- Sits between the last motor of a robot's wrist and its strain-wave reducer.
- Datum: motor face on the axis, forward.
- Motor: 50 × 3 mm pilot, four M5 × 16 on a 70 mm circle through a 7 mm flange, 14 mm shaft, 30 long.
- Reducer: 93 mm flange, 56 mm rear pilot 7 long with a 52 × 2.5 O-ring in its groove, eight M5 on an 82 mm circle that run on into the wrist casting behind. The hub on the motor's shaft must end 14 mm ahead of the flange's rear face, flush with the shaft's end.
- Wrist casting: 93 mm bore, 8 deep. The tool-side nose slides over whatever stands out and is held by three M4 set screws.
- Reducer grease must not reach the motor: lip seal 14 × 22 × 4.
- 96 N m peak. 500 pieces yearly.

The shaft decides the thickness. It is 30 mm long and must end 14 mm beyond the reducer's flange, so 16 mm remain for the plate.

Everything else is round and has to share one axis, so it is turned in aluminium, then drilled and tapped on the mill. The rim is 0.04 mm under 93 mm. Half its width centres in the wrist's bore; the other 8 mm stand out, carry the nose and take its set screws.

The rear has a recess for the motor's pilot, 3.5 mm deep, and the front one for the reducer's, 7.5 deep. The 5 mm floor between them holds the lip seal against a 1 mm ledge. The reducer's O-ring seals on the wall of the front recess, and so keeps the grease from the motor's threads, which run right through the plate.

Eight clearance holes let the long screws clamp reducer and plate to the casting together; at 96 N m each carries 96 / 0.041 / 8 = 290 N. The motor's four threads lie between them, so the motor goes on first and the whole drive slides in as one.

CAD program (CadQuery, mm):

```python
"""J6 motor plate. Centres the J6 motor on its reducer, and both in the wrist"""

import cadquery as cq

SLIP = 0.04
LEAD_IN = 0.5
CLEARANCE = 5.5  # M5

MOTOR_PILOT = (50, 3)  # diameter, height
MOTOR_CIRCLE = 70
MOTOR_THREAD = 5

RIM = 93  # diameter of the case's flange
CASE_PILOT = 56  # diameter behind the flange
WAVE_BACK = 38 - 31
CASE_CIRCLE, CASE_COUNT = 82, 8

J6_SEAL = (14, 22, 4)
J6_PLATE_T = 16
J6_PLATE_FLOOR = J6_PLATE_T - WAVE_BACK - 0.5
J6_SEAL_Z = J6_PLATE_FLOOR - J6_SEAL[2]

# Plate with the reducer's recess, the seal's seat and the motor's pilot
plate = (
    cq.Workplane("XY")
    .circle((RIM - SLIP) / 2)
    .extrude(J6_PLATE_T)
    .faces(">Z").workplane()
    .hole(CASE_PILOT, J6_PLATE_T - J6_PLATE_FLOOR)
    .faces(">Z").workplane()
    .hole(J6_SEAL[1], J6_PLATE_T - J6_SEAL_Z)
    .faces(">Z").workplane()
    .hole(J6_SEAL[1] - 4)
    .faces("<Z").workplane()
    .hole(MOTOR_PILOT[0], MOTOR_PILOT[1] + 0.5)
)

# Lead-ins at both end faces and at the mouth of the seal's seat
plate = plate.faces("<Z or >Z").edges("%CIRCLE").chamfer(LEAD_IN)
plate = (
    plate.edges("%CIRCLE")
    .filter(lambda e: abs(e.radius() - J6_SEAL[1] / 2) < 0.01 and abs(e.Center().z - J6_PLATE_FLOOR) < 0.01)
    .chamfer(LEAD_IN)
)

# Case screws pass through, motor screws are tapped through
result = (
    plate.faces("<Z").workplane()
    .polarArray(CASE_CIRCLE / 2, 180 / CASE_COUNT, 360, CASE_COUNT)
    .hole(CLEARANCE)
    .faces("<Z").workplane()
    .polarArray(MOTOR_CIRCLE / 2, 45, 360, 4)
    .hole(MOTOR_THREAD)
)
```
